Under the water-cooled copper stage of a 6 kW, 2.45 GHz plasma reactor, one part must be the inner conductor of a coaxial line of about 50 Ω in a Ø50 bore, pull the stage down with 3.1 kN, and return the stage's cooling water at 3 bar around a Ø10 feed tube. Measured down from the stage's underside, it starts at the floor of a Ø22.06 socket, which is level with the underside, 14 mm deep and opens into a Ø14 waterway; contact fingers for a 22 mm rod grip it from 168 to 176 mm, and two M22 × 1.5 nuts take the pull from 310 to 330 mm. A water union follows, with an M22 × 1.5 thread from 344 to 358 mm and its lock nut just above, then a Ø19 bore down to 369 mm for an O-ring of 1.5 mm cord; we build 20 reactors a year.

Conductor, tie rod and water pipe can be one piece if it is a thick tube. I take drawn OFHC copper, Ø22 with a Ø14 bore and 367 mm long. It carries the microwave current with little loss, and is vacuum-brazed to the copper stage without a difference in expansion. Apart from facing, only its lower end is turned.

In the Ø50 bore, Ø22 gives 60 ln(50/22) = 49 Ω. Around the feed tube, π/4 × (14² − 10²) = 75 mm² remain for the water.

An M22 × 1.5 thread, 51 mm long, serves the nuts and the union. At its core the tube has about 165 mm², so the pull makes 3100 / 165 = 19 MPa, modest even for copper softened by brazing.

The last 11 mm are turned to Ø18.9, to enter the union's bore. A groove of Ø16.6 × 2 mm squeezes the O-ring by 20%. It lies below the nuts, so the spring's pull never crosses this thin section.

CAD program (build123d, mm):

```python
"""Stage stem. Inner conductor of the coaxial line, tie rod and return pipe of the stage.

z = 0 is its lower end and z runs up; the stage's underside, from which the brief measures down, is at z = 367.
"""

from build123d import *

UP = (0, 0, 1)
FRAME_TOP = 1110
DECK_T = 5
DECK_Z = FRAME_TOP + DECK_T
CAVITY_FLOOR = -10
PAD_T = 0.5
QUARTZ = (110, 82, 25)  # the ring that carries the stage: outside, inside, height
STAGE_UNDER = CAVITY_FLOOR + QUARTZ[2] + 2 * PAD_T
STEM_D = 22
STEM_BORE = 14
STEM_END_Z = 764
STEM_NOSE, STEM_GROOVE, STEM_GROOVE_AT = (19, 11), (16.6, 2), 2.5  # a piston seal, squeezed 20% wherever the union is locked on its thread
ADD, CUT = Mode.ADD, Mode.SUBTRACT


def spots(places):
    return [p if isinstance(p, Location) else Pos(*p) for p in (places or [(0, 0, 0)])]


def raised(outline, z0, z1, places, mode):
    """Extrudes a sketch from z0 to z1 on each place."""
    solid = extrude(Pos(0, 0, z0) * outline, z1 - z0, dir=UP, mode=Mode.PRIVATE)
    add([place * solid for place in spots(places)], mode=mode)


def disc(d, z0, z1, places=None, mode=ADD, inside=0):
    with BuildSketch() as sketch:
        Circle(d / 2)
        if inside:
            Circle(inside / 2, mode=CUT)
    raised(sketch.sketch, z0, z1, places, mode)


def bore(d, z0, z1, places=None, inside=0):
    disc(d, z0, z1, places, CUT, inside)


with BuildPart() as stem:
    disc(STEM_D, 0, DECK_Z + STAGE_UNDER - STEM_END_Z, inside=STEM_BORE)
    bore(STEM_D, 0, STEM_NOSE[1], inside=STEM_NOSE[0] - 0.1)
    bore(STEM_D, -STEM_GROOVE[1] / 2, STEM_GROOVE[1] / 2, [(0, 0, STEM_GROOVE_AT)], inside=STEM_GROOVE[0])

result = stem.part
```
